This plate closes one side of a gearmotor in a small walking figure and steadies the inner end of a shoulder pin. The same piece serves left and right.

- Datum: the motor's output axis; x forward, z up, in mm.
- A hub of 8 diameter turns on that axis, in the plate's plane.
- On one side of the motor, a locating peg, 4 diameter at (0, 11), enters the plate by 1.85. It may pass on 50 N vertically when someone presses on the head.
- Front and back walls have inner faces at x ±11.4. Each has upright slots, 8.4 × 2.4, centred at z −1 and 18. Their width is set for each batch of plywood, 0.1 under its measured thickness (2.3 to 2.7).
- A 2 mm steel pin ends in the plate at (0, 33). It must slide in during assembly and presses sideways with 6 N.
- Hand assembly without glue; dry rooms.
- Needed: 40,000 a year.

Everything here lies in one plane, so a laser-cut 2.5 mm plywood plate does it.

The plate is 22.8 mm wide and fills the room between the walls. Four tabs, 8.5 × 2.5 mm, enter slots 0.1 mm smaller each way. L-shaped slits let the tabs' flanks give, so they hold without glue.

The axis hole is 9 mm, which leaves the hub 0.5 mm all round. The peg hole is 4.3 mm: a peg that carries all 50 N presses on the wood with 50 / (4 × 1.85) = 6.8 MPa.

The main plate stops at z 24.5. From there a lug 6 mm wide rises to the shoulder pin and ends in a 3 mm radius round its 2.1 mm hole. The pin slides in by hand, and its 6 N spreads over 2 × 2.5 mm, or 1.2 MPa. The lug's foot has 1.5 mm fillets.

The part in CadQuery (millimetres):

```python
"""Motor plate, drawn flat: x forward, y up (the brief's z), from the motor's output axis."""

import cadquery as cq

PLY = 2.5
SLIT = 0.2
SLIT_DEPTH = 2.3  # into the plate, from the tab's root
SLIT_PITCH = 0.45  # between a tab's two slits, as a share of its length
CORNER_R = 1.5
TAB = 8.5
SLIP_HOLE = 2.1  # the 2 mm shoulder pin slides into it
GEARBOX_W = 22.5
PEG_D = 4
PEG_Z = 11
MOTOR_PLAY = 0.3  # the plates shut the TT gearmotor in, and take its torque
TORSO_ROOM = GEARBOX_W + MOTOR_PLAY  # between front and back plate
BELLY_BOTTOM = -10.4
BELLY_TABS = (-1, 18)
SHOULDER_Z = 33
MOTOR_PLATE_TOP = 24.5
SHAFT_HOLE = 9  # the pulley's hub turns free in it
PIN_LUG_R = 3  # the motor plate's lug bears the shoulder pin's inner end
PEG_HOLE = PEG_D + MOTOR_PLAY


def slits(length):
    """L-shaped cuts that make springs of the flanks of a right and a left tab."""
    inner = TORSO_ROOM / 2 - SLIT_DEPTH
    outer = TORSO_ROOM / 2 + PLY
    low = SLIT_PITCH * length / 2 - SLIT / 2
    high = low + (1 - SLIT_PITCH) * length / 2
    return (
        cq.Workplane("XY")
        .polyline([
            (inner, low),
            (outer, low),
            (outer, low + SLIT),
            (inner + SLIT, low + SLIT),
            (inner + SLIT, high),
            (inner, high),
        ])
        .close()
        .extrude(PLY / 2, both=True)
        .mirror("XZ", union=True)
        .mirror("YZ", union=True)
    )


# plate with the shoulder pin's lug
plate = (
    cq.Workplane("XY")
    .moveTo(-TORSO_ROOM / 2, BELLY_BOTTOM)
    .lineTo(TORSO_ROOM / 2, BELLY_BOTTOM)
    .lineTo(TORSO_ROOM / 2, MOTOR_PLATE_TOP)
    .lineTo(PIN_LUG_R, MOTOR_PLATE_TOP)
    .lineTo(PIN_LUG_R, SHOULDER_Z)
    .threePointArc((0, SHOULDER_Z + PIN_LUG_R), (-PIN_LUG_R, SHOULDER_Z))
    .lineTo(-PIN_LUG_R, MOTOR_PLATE_TOP)
    .lineTo(-TORSO_ROOM / 2, MOTOR_PLATE_TOP)
    .close()
    .extrude(PLY / 2, both=True)
    .edges(cq.selectors.BoxSelector(
        (-PIN_LUG_R - 0.1, MOTOR_PLATE_TOP - 0.1, -0.1),
        (PIN_LUG_R + 0.1, MOTOR_PLATE_TOP + 0.1, 0.1),
    ))
    .fillet(CORNER_R)
)

# tabs on both edges, each bar running across the plate
plate = plate.union(
    cq.Workplane("XY")
    .pushPoints([(0, height) for height in BELLY_TABS])
    .rect(TORSO_ROOM + 2 * PLY, TAB)
    .extrude(PLY / 2, both=True)
)
for height in BELLY_TABS:
    plate = plate.cut(slits(TAB).translate((0, height, 0)))

plate = (
    plate.faces(">Z").workplane(origin=(0, 0, 0))
    .pushPoints([(0, SHOULDER_Z)]).hole(SLIP_HOLE)
    .pushPoints([(0, 0)]).hole(SHAFT_HOLE)
    .pushPoints([(0, PEG_Z)]).hole(PEG_HOLE)  # the TT gearmotor's locating peg
)

result = plate
```
